This small bracket holds tied cables beside a server rail, behind the server. The technician hangs it on by hand, without tools, on the left or the right rail, and the same piece must fit both. We ship two a kit, 200,000 a year.

Each rail has two studs one above the other, 19 mm apart. A stud has a 5 mm shoulder, 2.2 mm long, under a 7 mm head. The bracket should drop about 5 mm to lock on.

The cables are held by a tie 16 mm wide and 1 mm thick, and pull with about 20 N. Hands and cable jackets touch every edge. Indoor use.

Keyholes let it hang without tools. Each has a 7.4 mm hole for the head in the middle of a 5.2 mm slot that runs 5.5 mm both up and down. Whichever way up the bracket is, it drops onto its studs, so one piece serves both rails.

The plate is 14 × 42 mm in 1.5 mm S235, which fits under the stud heads with 0.7 mm to spare. A flange along one edge stiffens it. From the other edge a wing, 32 mm wide, steps out by about 6 mm, so the tie can pass behind it. The wing has two slots, 19 × 3 mm and 7 mm apart, and the tie goes in through one and out through the other. At 20 N on a 20 mm arm, the wing's root sees about 33 MPa.

It comes from a progressive die. The wing's outer corners are rounded to 3 mm, and the piece is tumbled before zinc plating to take off the sharp edges.

The model, in CadQuery:

```python
"""Cable bracket. Its keyholes hang on the studs of either rail; the tie goes through the slots of its wing."""

import cadquery as cq

T = 1.5
R = 1.2
PLAY = 0.2
SHOULDER = 5
PIVOT_HEAD = 7
HANG_PITCH = 19
HANG_DROP = 5.5
STRAP_W = 16
CLIP_L, CLIP_W, CLIP_H, WING_L, WING_W = 42, 14, 2, 32, 21

plate = (
    cq.Workplane("XY")
    .rect(CLIP_W, CLIP_L)
    .extrude(T)
    .rarray(1, HANG_PITCH, 1, 2)
    .circle(PIVOT_HEAD / 2 + PLAY)
    .cutThruAll()
    .rarray(1, HANG_PITCH, 1, 2)
    .slot2D(2 * HANG_DROP + SHOULDER + PLAY, SHOULDER + PLAY, 90)
    .cutThruAll()
)

lip = (
    cq.Workplane("XZ", origin=(0, CLIP_L / 2, 0))
    .moveTo(-CLIP_W / 2 + T, 0)
    .hLine(-T)
    .tangentArcPoint((-(R + T), R + T))
    .vLine(CLIP_H)
    .hLine(T)
    .vLine(-CLIP_H)
    .tangentArcPoint((R, -R))
    .hLine(T)
    .close()
    .extrude(CLIP_L)
)

wing = (
    cq.Workplane("XZ", origin=(0, CLIP_L / 2, 0))
    .moveTo(CLIP_W / 2 - T, 0)
    .hLine(T)
    .tangentArcPoint((R + T, R + T))
    .vLine(CLIP_H)
    .tangentArcPoint((R, R))
    .hLine(WING_W)
    .vLine(T)
    .hLine(-WING_W)
    .tangentArcPoint((-(R + T), -(R + T)))
    .vLine(-CLIP_H)
    .tangentArcPoint((-R, -R))
    .hLine(-T)
    .close()
    .extrude(WING_L)
    .edges("|Z and >X")
    .fillet(3)
)

slot_x = CLIP_W / 2 + 2 * R + T + WING_W / 2
slot_y = (CLIP_L - WING_L) / 2
slots = (
    cq.Workplane("XY")
    .pushPoints([(slot_x - 3.5, slot_y), (slot_x + 3.5, slot_y)])
    .slot2D(STRAP_W + 3, 3, 90)
    .extrude(CLIP_W)
)

result = plate.union(lip).union(wing).cut(slots)
```
